- Barrier between a draw-out breaker's bay and the live bus side behind it, in a welded, coated steel cabinet body.
- Datum: centreline (x), underside of the breaker's cradle (z), rear face of the cradle's insulating wall (y, rearward).
- Cabinet sides: inner faces at x ±398.
- Cradle wall: x ±208, z 76 to 433. Bolt heads, 18 mm across, stand on its rear at x ±193, z 100 and 380.
- Live copper passes that wall within x ±128; keep 14 mm away.
- Below that wall the cradle is open to the rear between x ±172, from z 28 up. The breaker's two runners end there at y 0. Its racking screw, at x 0, z 40, ends at y 6; the cross pin near its end sweeps a 20 mm circle.
- A compartment wall's rear face lies at y −128, its lower edge at z 574. Close the space up to it.
- Two 40 x 40 x 3 angle rails run front to rear through the barrier. Their outer corners are at x ±365, z 572; the legs point inward and down.
- An earth lead's bushing needs a 40 mm hole at x −261, z 195.
- It carries only itself. 300 a year.

This barrier closes the space beside the cradle's wall, above it and below it, and lets two rails and an earth lead through. It is one sheet of 2 mm DC01, laser cut, folded and spot welded between the cabinet's sides, with a small steel cap welded on its back.

It stands 1 mm behind the cradle's wall. Side flanges 22 mm deep give the spot welds their laps. The top is folded forward as a roof at z 590, above the rails, and ends 1 mm short of the compartment wall, 16 mm above that wall's lower edge.

The main cutout is 408 mm wide. The cradle's wall overlaps it by 4 mm at the sides and the bottom and 8 mm at the top, while the bolt heads still pass with 2 mm to spare. Live copper stays 76 mm from its sides. The lowest live bolt ends at z 106, 26 mm above its lower edge.

Below z 80 the sheet stays whole, 1 mm behind the runners' ends. If it were open between the cradle's sides, then with the breaker out there would be a gap 344 mm wide and 48 mm high under the cradle's wall, through which a hand can reach the live bars. Only the racking screw's end needs a hole, 26 mm at x 0, z 40, which clears the sweep of its cross pin by 3 mm all round. A steel cap shuts that hole from behind. It is turned from 30 mm bar, 10 mm deep inside, which leaves 7 mm behind the screw's end, and is welded on all round before the sheet goes into the body.

Each rail gets an L-shaped slot. A tongue fills the inside of the angle, where a square window would leave a large hole.

The part in FreeCAD (millimetres):

```python
"""Bay partition. Shuts the breaker's bay off from the bus side. It laps the cradle's wall, and its roof reaches the compartment wall.
Here y = 0 is the sheet's front face, 1 mm behind the brief's datum; x and z are the brief's."""

import FreeCAD as App
import Part
from FreeCAD import Vector


def rel(point, origin):
    return point[0] - origin[0], point[1] - origin[1]


WIDTH = 800
HALF = WIDTH / 2
T = 2  # sheet of body and doors; the inside bend radius is one thickness throughout
BEND = 2 * T
UPRIGHT_X = 365
COMPARTMENT_Y = 300
PARTITION_Y, PARTITION_TOP, PARTITION_GROMMET = 431, 1740, (-261, 1345)
SHELF_LEVEL = 1700
RAIL, RAIL_T, RAIL_RISE = 40, 3, 22  # angle rails; a depth rail's top lies RAIL_RISE above its bolts
BAY_Z = 1150
RACK_Z = 40
SCREW_HOLE, SCREW_CAP = 26, 10  # for the racking screw's end: the hole, and the depth inside the cap behind it
CRADLE_H = 433
CRADLE_FOOT = 208
DECK_Z = 76


def block(xs, ys, zs):
    return Part.makeBox(abs(xs[1] - xs[0]), abs(ys[1] - ys[0]), abs(zs[1] - zs[0]),
                        Vector(min(xs), min(ys), min(zs)))


def channel(w, depth, t, start, end):
    """An upright U of folded sheet, its back on y = 0."""
    def rounded(half, y, r):
        body = block((-half, half), (y, depth), (start, end))
        corners = [e for e in body.Edges
                   if abs(e.CenterOfMass.y - y) < 1e-6 and abs(e.CenterOfMass.x) > 1]
        return body.makeFillet(r, corners)

    return rounded(w / 2, 0, 2 * t).cut(rounded(w / 2 - t, t, t))


def roofed_wall(half, front, top, t):
    """A wall on y = 0, folded over at the top into a roof that reaches to y = front."""
    def rounded(y, z, r):
        body = block((-half, half), (front, y), (1, z))
        corner = [e for e in body.Edges
                  if abs(e.CenterOfMass.y - y) < 1e-6 and abs(e.CenterOfMass.z - z) < 1e-6]
        return body.makeFillet(r, corner)

    return rounded(t, top + t, 2 * t).cut(rounded(0, top, t))


def rail_windows(seat):
    """For the two depth rails whose tops lie at this height, in a wall on y = 0; tongues shut them inside the rails' angle."""
    windows = []
    for s in (-1, 1):
        window = block((s * (UPRIGHT_X - RAIL - 1), s * (UPRIGHT_X + 1)), (0, T), (seat - RAIL - 1, seat + 1))
        tongue = block((s * (UPRIGHT_X - RAIL - 1), s * (UPRIGHT_X - 2 * RAIL_T)), (0, T), (seat - RAIL - 1, seat - 2 * RAIL_T))
        windows.append(window.cut(tongue))
    return windows


top, reach = PARTITION_TOP - BAY_Z, HALF - T - BEND - 1
partition = channel(WIDTH - 2 * T, 22, T, 1, top - BEND - 1)
partition = partition.fuse(roofed_wall(reach, COMPARTMENT_Y + T + 1 - PARTITION_Y, top, T)).removeSplitter()
partition = partition.cut(block((4 - CRADLE_FOOT, CRADLE_FOOT - 4), (0, T), (DECK_Z + 4, CRADLE_H - 8)))
partition = partition.fuse(Part.makeCylinder(SCREW_HOLE / 2 + T, SCREW_CAP + T, Vector(0, T, RACK_Z), Vector(0, 1, 0)))  # the cap, welded on from behind
partition = partition.cut(Part.makeCylinder(SCREW_HOLE / 2, T + SCREW_CAP, Vector(0, 0, RACK_Z), Vector(0, 1, 0)))
for window in rail_windows(SHELF_LEVEL + RAIL_RISE - BAY_Z):
    partition = partition.cut(window)
x, z = rel(PARTITION_GROMMET, (0, BAY_Z))
partition = partition.cut(Part.makeCylinder(40 / 2, T, Vector(x, 0, z), Vector(0, 1, 0)))  # for the cradle's earth lead

result = partition.removeSplitter()
Part.show(result)
```
